In a two-stage planetary gearbox for a toy motor, this part takes the first stage's output and drives the second. 30,000 a year.

Datum is the rear face of the output carrier; measure toward the motor.
- Second-stage planets: 0.1 to 3.1 mm.
- First-stage planets: 4.6 to 7.6 mm. The wall behind them is at 7.8 mm.

Each stage has three planets on a 5.4 mm radius, with 15 teeth of module 0.4, a 2.1 mm bore and 2.5 mm of tooth width. They are acetal and roll in a fixed ring of 42 teeth, 16.2 mm across its tips.

The motor's shaft, 2.0 mm, passes through the whole space and turns 4.5 times as fast as this part, which has no other bearing. The part runs at up to 1,800 rpm and carries 34 N·mm at a stall. The gearbox is greased once and closed for life.

Between the two sets of planets there is 1.5 mm, so a plate 1.2 mm thick fits with room to run. At 14.4 mm across it clears the ring's teeth.

Toward the motor it has three pins of 2.0 mm for the first planets. At a stall each takes 34 / (3 x 5.4) = 2.1 N, which is little.

On the other side stands the second sun. Planets of 15 teeth on a 5.4 mm radius leave it 12 teeth. Three of them share the load: 34 / (3 x 2.4) = 4.7 N each, which gives just under 40 MPa at the root if it all lies on the tip. That is near what moist nylon bears, but only at a stall.

A 2.1 mm bore through plate and sun lets the part run on the motor's shaft, so it needs no bearing of its own.

I mould it in one piece in PA6, which is tough in small teeth and runs well against acetal planets.

The model, in CadQuery:

```python
"""Sun carrier. Carrier of the first stage and sun of the second; it runs on the end of the motor's shaft.

z = 0 is the plate's face toward the second planets, 3.3 mm from the brief's datum; +z points toward the motor.
"""

import math
import cadquery as cq

PLAY = 0.2  # the toy's usual running clearance; the bore on the motor's shaft has half of it
STEP = PLAY / 2  # end play, and the clearance of pieces that only locate each other
PRESSURE = 20
ADDENDUM = 0.9  # in modules
BACKLASH = 0.15  # taken off each tooth, in modules
RELIEF = 0.3
FINE = 0.4
SUN_TEETH, PLANET_TEETH = 12, 15
ORBIT = FINE * (SUN_TEETH + PLANET_TEETH) / 2
PLANETS = [0, 120, 240]
FINE_FACE = 3
DEDENDUM = 1.2  # in modules
PLANET_PIN = 2
PLATE_D, PLATE_T = 14.4, 1.2
CAN_SHAFT = 2


def polar(radius, angle):
    return radius * math.cos(math.radians(angle)), radius * math.sin(math.radians(angle))


def involute(angle):
    return math.tan(angle) - angle


def teeth(module, count, root, tip, thinner):
    """Outline of a spur gear with a tooth on +x. Below the base circle the flanks run radially, down to the root."""
    pressure = math.radians(PRESSURE)
    base = module * count / 2 * math.cos(pressure)

    def flank(radius, side, n):
        half = (math.pi / 2 - thinner) / count + involute(pressure) - involute(math.acos(min(base / radius, 1)))
        return polar(radius, 360 * n / count + side * math.degrees(half))

    middle = (base + tip / 2) / 2
    outline = cq.Workplane("XY").moveTo(*flank(root / 2, -1, 0))
    for n in range(count):
        if n > 0:
            outline = outline.lineTo(*flank(root / 2, -1, n))
        outline = (
            outline.lineTo(*flank(base, -1, n))
            .threePointArc(flank(middle, -1, n), flank(tip / 2, -1, n))
            .lineTo(*flank(tip / 2, 1, n))
            .threePointArc(flank(middle, 1, n), flank(base, 1, n))
            .lineTo(*flank(root / 2, 1, n))
        )
    return outline.close()


def fine_teeth(count):
    return teeth(FINE, count, FINE * (count - 2 * DEDENDUM), FINE * (count + 2 * ADDENDUM), BACKLASH)


def planet_plate():
    """Carrier plate on z = 0 with a pin for each planet."""
    return (
        cq.Workplane("XY")
        .circle(PLATE_D / 2)
        .extrude(PLATE_T)
        .faces(">Z")
        .workplane(origin=(0, 0, 0))
        .pushPoints([polar(ORBIT, angle) for angle in PLANETS])
        .circle(PLANET_PIN / 2)
        .extrude(FINE_FACE + STEP)
        .faces(">Z")
        .edges()
        .chamfer(RELIEF)
    )


result = (
    planet_plate()
    .union(fine_teeth(SUN_TEETH).extrude(-(FINE_FACE + STEP)))
    .faces("<Z")
    .workplane(origin=(0, 0, 0))
    .hole(CAN_SHAFT + PLAY / 2)
)
```
